On our stacker's lifting carriage, a sprung sleeve keeps the sensor cable taut. Your part holds and guides that sleeve. Its vertical axis is the datum; x points forward, y to the left.

- The sleeve's stem is Ø15.9 and slides up and down. A Ø19 shoulder below and a Ø21 clip above end its travel on your part. The spring, Ø23 outside, stands round the sleeve and pushes up on your part's underside with 40 N at most.
- A steel ledge on the carriage offers two M5 threads, at x −18 and y −52 and −68. Its level top covers x −28 to 69 and y −42 to −78. The M12 nut of a chain anchor stands on it at x 6, y −61.
- The sleeve hangs inside a sheet channel that is open to the rear and slides past by 1450 mm. Its inner faces are at y −38, y 16 and x 16, and its rear edges at x −4. Nothing may touch it.

One per truck, 120 a year, indoors.

The part has to start on the ledge, pass behind the channel's edge and reach in from the open side. That makes an L in plan, cut from one flat plate.

The arm is 18 mm wide and its front edge stays at x −9, 5 mm behind the channel. The head is 26 mm wide round the sleeve, which leaves 3 mm to the channel's web and to its far side. It also gives the Ø21 clip, the Ø19 shoulder and the Ø23 spring a full seat.

I use 5 mm of mild steel. The spring lifts the arm off the ledge, so the nearer screw holds it, 52 mm from the sleeve. Across that screw's hole 12.5 mm of width is left, and 40 N bends it with about 40 MPa, far below the steel's yield of 235 MPa. The thickness is also the sleeve's guide length. The Ø16 hole is reamed after laser cutting, since a cut edge would scrape the stem. Two Ø5.5 holes take the screws. Tumbling removes burrs near the cable, and zinc plating protects a bore that paint would clog.

CAD program (CadQuery, mm):

```python
"""Cable clamp. Reaches into the channel and guides the cable's sprung sleeve.

The origin is the truck's: the sleeve's axis is at x = -104, y = -128. z = 0 is the underside, which lies on the ledge.
"""

import cadquery as cq

LUG_FRONT = -96
DUCT_X = -86
DUCT_DEPTH = 22
SHEAVE_AT = (-88, 1808)
SHEAVE_R = 40
SHEAVE_X = LUG_FRONT - 8
CLAMP_T = 5
CLAMP_BOLTS = [(-122, -y) for y in (180, 196)]
SLEEVE = (11, 16, 19)
SLEEVE_HEAD = (26, 12)

y, behind, end, half = SHEAVE_AT[0] - SHEAVE_R, DUCT_X - DUCT_DEPTH - 5, CLAMP_BOLTS[1][1] - 8, SLEEVE_HEAD[0] / 2

part = (
    cq.Workplane("XY")
    .polyline([
        (-131, end),
        (behind, end),
        (behind, y - half),
        (SHEAVE_X + half, y - half),
        (SHEAVE_X + half, y + half),
        (-131, y + half),
    ])
    .close()
    .extrude(CLAMP_T)
)

# Corners: the head, the outer corners of the arm, the inner corner
part = part.edges("|Z and >X").fillet(8)
part = part.edges("|Z and (<X or <Y)").fillet(3)
part = part.edges("|Z").edges(cq.selectors.NearestToPointSelector((behind, y - half, CLAMP_T / 2))).fillet(2)

result = (
    part.faces(">Z").workplane(origin=(0, 0, 0))
    .pushPoints(CLAMP_BOLTS).hole(5.5)
    .moveTo(SHEAVE_X, y).hole(SLEEVE[1])
)
```
